This is the front of a greeter robot's head, which turns 60 degrees each way in dusty halls. Datum: the turning axis, and the underside of the 71 mm neck flange that carries the head. Below the flange are a 32 mm hub, four M4 threads on a 50 mm circle, and an 8 mm stop pin 28 mm ahead. A fixed collar, 84 mm across, ends 9 mm lower. The face window, 162 by 156 by 2 mm, is centred 100 mm up and sits flush, 100 mm ahead. Two lenses, 25 by 35 mm, sit 121 mm up and 85 mm apart. Their lamp board, held at 120 by 42 mm, starts 88 mm ahead. A rear cap, 190 by 192 mm, closes the head 24 mm behind the axis, with screws at 140 by 146 mm centred 95 mm up; its underside is notched to a radius of 46 mm about the axis, to clear the shell's round floor. Ear discs of 90 mm sit 91 mm up and 22 mm ahead. Twenty a year.

So many seats face different ways that a mould would need slides on every side, which 20 heads a year cannot pay for. I print the shell in nylon powder, fill it and paint it. It is a rounded box, 196 mm wide and 202 mm high, with 3 mm walls.

The floor is 6 mm thick where it is screwed up against the flange. The open rear lets the flange and the lamp board in.

In front, a recess 2 mm deep takes the window flush, with 0.3 mm of play all round. The eye openings are 21 by 31 mm, so each lens rests on a 2 mm ledge. Bosses with threaded inserts hold the board, the cap and the ears; the ear discs sit in seats 1 mm deep, which centre them.

Against dust, a round lip hangs 8 mm below the floor. It overlaps the collar by 5 mm and clears it by 1 mm all round, so the head turns without rubbing.

The model, in CadQuery:

```python
"""Head shell. The origin lies on the turning axis, 95 mm above the underside of the neck flange; z is up and the face looks toward -y."""

import math
import cadquery as cq

CLEAR = {3: 3.4, 4: 4.5, 5: 5.5, 6: 6.6, 8: 9}
WALL = 3  # printed shells
SEAM = 0.3
INSERT_L = 6
SIDES = (1, -1)  # left, right
HEAD_PLATE_D = 71
HEAD_HUB_D = 32
HEAD_PCD = 50
STOP_PIN_R = 28
STOP_PIN_D = 8
HEAD = (196, 202)
HEAD_R = 50
HEAD_FRONT = -100
HEAD_SEAM = 24
HEAD_CAP = (190, 192)
HEAD_CAP_R = 47
HEAD_SCREWS, HEAD_FLOOR = (140, 146), 6
FACE, FACE_R, FACE_RISE, FACE_T = (162, 156), 34, 5, 2
EYE, EYE_R, EYE_PITCH, EYE_RISE = (25, 35), 9, 85, 26
EYE_HOLES = (120, 42)
EYE_BOARD_Y = -88
EAR_D = 90
EAR_Y = -22
EAR_RISE = -4
COLLAR_R = 42


def polar(r, angle):
    return (r * math.cos(math.radians(angle)), r * math.sin(math.radians(angle)))


def circle_of(pcd, count, start=0):
    return [polar(pcd / 2, start + 360 * k / count) for k in range(count)]


def corners(w, h):
    return [(a * w / 2, b * h / 2) for a in SIDES for b in SIDES]


def rounds(d, z0, z1, points=((0, 0),), plane="XY"):
    """Round bars from z0 to z1 along the plane's normal."""
    return cq.Workplane(plane).workplane(offset=z0).pushPoints(points).circle(d / 2).extrude(z1 - z0)


def rounded_box(size, r, z0, z1, lower=0, upper=0, at=(0, 0)):
    """A box on the XZ plane with round corners and, if given, round lower and upper edges."""
    box = (
        cq.Workplane("XZ")
        .workplane(offset=z0)
        .center(*at)
        .rect(*size)
        .extrude(z1 - z0)
        .edges("|Y")
        .fillet(r)
    )
    if lower:
        box = box.faces(">Y").edges().fillet(lower)
    if upper:
        box = box.faces("<Y").edges().fillet(upper)
    return box


def grown(size, by):
    return (size[0] + 2 * by, size[1] + 2 * by)


HEAD_BOLTS = circle_of(HEAD_PCD, 4, 45)
STOP_PIN = (0, -STOP_PIN_R)
EYES = [(s * EYE_PITCH / 2, EYE_RISE) for s in SIDES]
EYE_BOLTS = [(x, z + EYE_RISE) for x, z in corners(*EYE_HOLES)]
EAR_X = HEAD[0] / 2 - 1

front, floor = -HEAD_FRONT, -HEAD[1] / 2
part = (
    rounded_box(HEAD, HEAD_R, -HEAD_SEAM, front, lower=6, upper=15)
    .cut(rounded_box(grown(HEAD, -WALL), HEAD_R - WALL, WALL - HEAD_SEAM, front - FACE_T - WALL, lower=3, upper=11))
    .cut(rounded_box(grown(HEAD_CAP, -WALL), HEAD_CAP_R - WALL, -HEAD_SEAM, 0))
    .cut(rounded_box(grown(FACE, SEAM), FACE_R + SEAM, front - FACE_T, front, at=(0, FACE_RISE)))
)
for eye in EYES:
    part = part.cut(rounded_box(grown(EYE, -2), EYE_R - 2, front - 10, front, at=eye))

# bosses for the eye board and the cap
part = part.union(rounds(9, -EYE_BOARD_Y, front - FACE_T - 1, EYE_BOLTS, "XZ"))
part = part.cut(rounds(4, -EYE_BOARD_Y, INSERT_L + 1.5 - EYE_BOARD_Y, EYE_BOLTS, "XZ"))
boss_limit = rounded_box(grown(HEAD, -6), HEAD_R - 6, -HEAD_SEAM, 10 - HEAD_SEAM)
for x, z in corners(*HEAD_SCREWS):
    boss = (
        cq.Workplane("XZ")
        .workplane(offset=-HEAD_SEAM)
        .pushPoints([(x + math.copysign(4, x), z + math.copysign(4, z))])
        .slot2D(22, 11, math.copysign(45, x * z))
        .extrude(10)
    )
    part = part.union(boss.intersect(boss_limit))
part = part.cut(rounds(4, -HEAD_SEAM, INSERT_L + 2 - HEAD_SEAM, corners(*HEAD_SCREWS), "XZ"))

for s in SIDES:
    ear = [(EAR_Y, EAR_RISE)]
    part = (
        part.union(rounds(12, s * (EAR_X - 10), s * EAR_X, ear, "YZ"))
        .cut(rounds(EAR_D + 2 * SEAM, s * EAR_X, s * HEAD[0], ear, "YZ"))
        .cut(rounds(4, s * (EAR_X - INSERT_L - 2), s * EAR_X, ear, "YZ"))
    )

# the dust lip over the collar, and the seat of the head plate
part = (
    part.union(rounds(2 * COLLAR_R + 7, floor - 8, floor + HEAD_FLOOR))
    .cut(rounds(2 * COLLAR_R + 2, floor - 8, floor))
    .cut(rounds(HEAD_PLATE_D + 1, floor + HEAD_FLOOR, floor + 20))
    .cut(rounds(HEAD_HUB_D + 0.4, floor, floor + HEAD_FLOOR))
    .cut(rounds(CLEAR[4], floor, floor + HEAD_FLOOR, HEAD_BOLTS))
    .cut(rounds(CLEAR[STOP_PIN_D], floor, floor + HEAD_FLOOR, [STOP_PIN]))
)

result = part
```
